A small four-wheel rover steers by skidding, so its tyres must grip floors and short carpet and stand being dragged sideways. Each carries up to 5 N, with about 2 N of side force in a turn. The axle runs 32.5 mm above the floor, and the next wheel's axle is 72 mm away. A gear case lies 14.2 mm from the wheel's mid-plane.

The rim is 25 mm wide, with lips 51 mm across and 1.3 mm thick. Just inside each lip is a groove 2.5 mm wide, with its floor 47.6 mm across. The tyre must go on by hand and stay on without glue. Dry use, 5 to 35 °C; forty a year.

Grip and a stretch-on fit both ask for rubber, and natural rubber stretches far enough to be moulded hollow. The tool has two halves that part at the crown and a loose core. The core is 58.6 mm across and the beads 46.4 mm, so one bead stretches by a quarter as the tyre comes off it.

The beads are 2.5 % smaller than their grooves and grip them without glue. Going over the 51 mm lip stretches them by only a tenth. The outside is 65 mm, which leaves 7 mm to the next tyre, and 26 mm wide, which leaves 1.2 mm to the gear case.

Under the tread the wall is 2.5 mm. Four rows of 25 blocks stand 0.7 mm high. The middle rows slant by 2.6 mm, more than the 2.4 mm gap between blocks, so a gap never meets the floor across the whole row at once.

The part in FreeCAD (millimetres):

```python
"""Tyre."""

import math
import FreeCAD as App
import Part
from FreeCAD import Vector

TYRE_D = 65
TYRE_W = 26
TYRE_WALL = 2.5
BEAD_STRETCH = 0.025  # the beads are moulded this much under the rim's seat
CROWN_W = 17  # between the rounded shoulders
TREAD_DEPTH = 0.7
TREAD_BLOCKS = 25  # in each of four rows
BLOCK_L = 5.8
BLOCK_SLANT = 2.6  # of the two middle rows
MIDDLE_ROW = (0.6, 5.2)  # from the tyre's mid-plane
SHOULDER_ROW = (6.5, 11.3)
RIM_D = 51  # over the lips
RIM_W = 25
RIM_SEAT_D = 47.6
RIM_LIP = 1.3
ORIGIN = Vector(0, 0, 0)
AXIS = Vector(0, 0, 1)


def disc(d, z0, z1):
    return Part.makeCylinder(d / 2, z1 - z0, Vector(0, 0, z0))


def arc(*points):
    return Part.Arc(*[Vector(x, 0, z) for x, z in points]).toShape()


def line(*points):
    return Part.makeLine(*[Vector(x, 0, z) for x, z in points])


def turned(edges):
    """The solid of a closed section in the XZ plane, revolved about Z."""
    section = Part.Face(Part.Wire(edges))
    return section.revolve(ORIGIN, AXIS, 360)


def tyre_skin(under):
    """The tyre's body out to the tread's face, or to so far under it."""
    crown, side, lip = TYRE_D / 2 - under, TYRE_W / 2, RIM_D / 2
    shoulder = math.sqrt(crown**2 - CROWN_W**2 / 4)
    bulge = shoulder - 1.8 + under / 3
    return turned([
        arc((shoulder, -CROWN_W / 2), (crown, 0), (shoulder, CROWN_W / 2)),
        arc((shoulder, CROWN_W / 2), (bulge, side - 1.3), (lip + 1.2, side)),
        line((lip + 1.2, side), (lip, RIM_W / 2)),
        line((lip, RIM_W / 2), (lip, -RIM_W / 2)),
        line((lip, -RIM_W / 2), (lip + 1.2, -side)),
        arc((lip + 1.2, -side), (bulge, 1.3 - side), (shoulder, -CROWN_W / 2)),
    ])


def tyre_hollow():
    """The room between the beads and through them."""
    flank, crown = RIM_W / 2 - RIM_LIP - TYRE_WALL, TYRE_D / 2 - TREAD_DEPTH - TYRE_WALL
    room = turned([
        arc((crown - 1, -7.5), (crown, 0), (crown - 1, 7.5)),
        arc((crown - 1, 7.5), (crown - 2.2, 9), (RIM_D / 2 + 0.3, flank)),
        line((RIM_D / 2 + 0.3, flank), (0, flank)),
        line((0, flank), (0, -flank)),
        line((0, -flank), (RIM_D / 2 + 0.3, -flank)),
        arc((RIM_D / 2 + 0.3, -flank), (crown - 2.2, -9), (crown - 1, -7.5)),
    ])
    bore = disc(RIM_SEAT_D * (1 - BEAD_STRETCH), -0.75 * TYRE_W, 0.75 * TYRE_W)
    return room.fuse(bore)


bead = RIM_W / 2 - RIM_LIP
near, far = MIDDLE_ROW

# One block of each row, at +X
foot = RIM_D / 2 + 2.5
corners = [
    (BLOCK_SLANT - BLOCK_L / 2, near),
    (BLOCK_SLANT + BLOCK_L / 2, near),
    (BLOCK_L / 2, far),
    (-BLOCK_L / 2, far),
]
outline = Part.makePolygon([Vector(foot, y, z) for y, z in corners + corners[:1]])
middle = Part.Face(outline).extrude(Vector(6, 0, 0))
shoulder = Part.makeBox(6, BLOCK_L, SHOULDER_ROW[1] - SHOULDER_ROW[0], Vector(foot, -BLOCK_L / 2, SHOULDER_ROW[0]))
rows = [middle, shoulder]
rows += [row.mirror(ORIGIN, AXIS) for row in rows]

# The skins are turned half round to keep their seams off the blocks
tread_face = tyre_skin(0).rotated(ORIGIN, AXIS, 180)
tread_root = tyre_skin(TREAD_DEPTH + 0.4).rotated(ORIGIN, AXIS, 180)
blocks = Part.makeCompound([row.common(tread_face).cut(tread_root) for row in rows])

tyre = tyre_skin(TREAD_DEPTH).fuse(disc(RIM_D, -bead, bead))
tyre = tyre.cut(tyre_hollow())
tyre = tyre.multiFuse([blocks.rotated(ORIGIN, AXIS, i * 360 / TREAD_BLOCKS) for i in range(TREAD_BLOCKS)])

result = tyre
Part.show(result)
```
